A small hand hook holds the airlock's door shut until the pump takes over. It needs a pivot.

The hook is 304L plate, 4 mm thick, with a 6 mm hole. It lies on a raised land, 12 mm across, on the airlock's aluminium body, and swings through 60°. In the middle of the land is a plain 5 mm hole, 14.6 mm deep from the land's face.

While it draws the door against its rubber seal, the hook pulls sideways with up to 300 N. It must turn freely by hand, must not lift off, and must not bind or gall over years of daily use. The pivot is fitted once, from above, and never comes out. All of this is outside the vacuum, at room temperature. We build 80 airlocks a year.

A plain headed pin, pressed in, does the job without a thread or clip that could work loose. It is turned from aged 17-4PH, for its strength. Its hardness does not keep it from galling: dry, 17-4PH on 304L can gall from about 14 MPa, no better than 304L on itself. The hook's 300 N on 5.95 mm × 4 mm makes 12.6 MPa on average, and more along the line where it bears. So the pin must not run dry: before it is fitted, the journal and the underside of the head get molybdenum disulphide grease, and once a year a drop of oil goes in under the head.

The seat is 5.02 mm in the 5 mm hole and 11.6 mm long, which leaves 3 mm free at the bottom. The journal is 5.95 mm, a running fit in the hook. The step between them lands on the raised face and sets the height, so the fitter presses until it stops, and no harder: the step is only 0.47 mm wide, and starts to sink into the aluminium at about 2 kN beyond the force that drives the pin in. That leaves 4.1 mm under the head for the 4 mm hook: 0.1 mm of play. Rolled plate can be over its size by more than that, so the hook is faced to 4.0 mm at most before it is fitted. The 11 mm head keeps the hook down.

The pull acts 2 mm above the land. On the 5.02 mm section, 300 N × 2 mm gives 48 MPa, far below this steel's yield.

The part in build123d (millimetres):

```python
"""Hook pivot. z points up to the head; z = 0 is the face of the airlock's body, 1.6 below the land's face."""

from math import hypot
from build123d import *

HERE = Location()
PRESS = 0.02
PLAY = 0.05
HOOK_T = 4
HOOK_PIVOT_D = 6
HOOK_LAND_H = 1.6


def outline(points, plane=Plane.XY):
    """A sketch through (u, v) or (u, v, corner radius)."""
    with BuildSketch(plane) as sketch:
        with BuildLine():
            Polyline(*[p[:2] for p in points], close=True)
        make_face()
        for r in sorted({p[2] for p in points if len(p) > 2}):
            fillet([v for v in sketch.vertices() if any(p[2:] == (r,) and hypot(v.X - p[0], v.Y - p[1]) < 1e-4 for p in points)], r)
    return sketch.sketch


def revolved(points, at=HERE, mode=Mode.ADD):
    """A profile of (radius, z) turned about z."""
    with Locations(at):
        add(Solid.revolve(outline(points, Plane.XZ).face(), 360, Axis.Z), mode=mode)


def stepped(z0, *steps, hole=0, edge=0, at=HERE):
    """A turned shape from z0 through steps of (diameter, up to z), with both ends chamfered by edge."""
    points, z = [], z0
    for d, to in steps:
        points, z = points + [(d / 2, z), (d / 2, to)], to
    if edge:
        (r0, _), (r1, _) = points[0], points[-1]
        points = [(r0 - edge, z0), (r0, z0 + edge), *points[1:-1], (r1, z - edge), (r1 - edge, z)]
    revolved([(hole / 2, z0), *points, (hole / 2, z)], at)


# Journal and underside of the head get molybdenum disulphide grease before the pin is fitted: dry, it can gall in the hook
top = HOOK_LAND_H + HOOK_T + 0.1
with BuildPart() as pivot:
    stepped(-10, (HOOK_PIVOT_D - 1 + PRESS, HOOK_LAND_H), (HOOK_PIVOT_D - PLAY, top), (11, top + 2.5), edge=0.4)

result = pivot.part
```
